- Job: carries one leg of a walking model on its driving hub, and lets the leg roll a few degrees to each side at every step.
- Datum: the hub's flat face, with the stud's axis square to it.
- Hub side: a printed plastic arm, 7.8 mm square, with a blind hole 4.6 mm across and 10.5 mm deep.
- Leg side: a plastic sleeve with a 5.2 mm bore, from 0.1 to 24.1 mm off the face. It must turn freely and not come off.
- The stud goes through the sleeve first, and then into the hub.
- Load: 7.4 N across the axis, 100 mm from the face, in either direction.
- Greased once; indoors.
- Four a year.

The load bends the stud with 7.4 × 100 = 740 N mm where it enters the hub. In the 4.5 mm shank that makes 32 × 740 / (π × 4.5³) = 83 MPa, too much for plastic and easy for C45 steel. It is round throughout, so it is turned in one piece.

The shank is 10 mm long and glued in, with 0.1 mm for the adhesive and 0.5 mm of space at the hole's end. A shoulder stops it at the hub's face, so the depth needs no measuring. The journal is 5 mm across, 0.2 mm under the sleeve's bore. At 24.4 mm it is 0.4 mm longer than the sleeve, which therefore can't be clamped.

The stud enters from the leg's side, so a solid head can hold the sleeve, with no clip or groove. It is 6.5 mm across and 1.2 mm thick.

CAD program (CadQuery, mm):

```python
"""Hub stud. Glued into the hub up to its shoulder at the origin, with +z into the hub; the leg's sleeve rolls on the journal, toward -z"""

import cadquery as cq

CHAMFER = 0.4
STUD_SHANK = 4.5
STUD_L = 10
STUD_JOURNAL = 5
STUD_JOURNAL_L = 24.4
STUD_HEAD = 6.5
STUD_HEAD_T = 1.2

result = (
    cq.Workplane("XY")
    .circle(STUD_SHANK / 2)
    .extrude(STUD_L)
    .faces(">Z")
    .chamfer(CHAMFER)
    .union(cq.Workplane("XY").circle(STUD_JOURNAL / 2).extrude(-STUD_JOURNAL_L))
    .union(cq.Workplane("XY", origin=(0, 0, -STUD_JOURNAL_L)).circle(STUD_HEAD / 2).extrude(-STUD_HEAD_T))
)
```
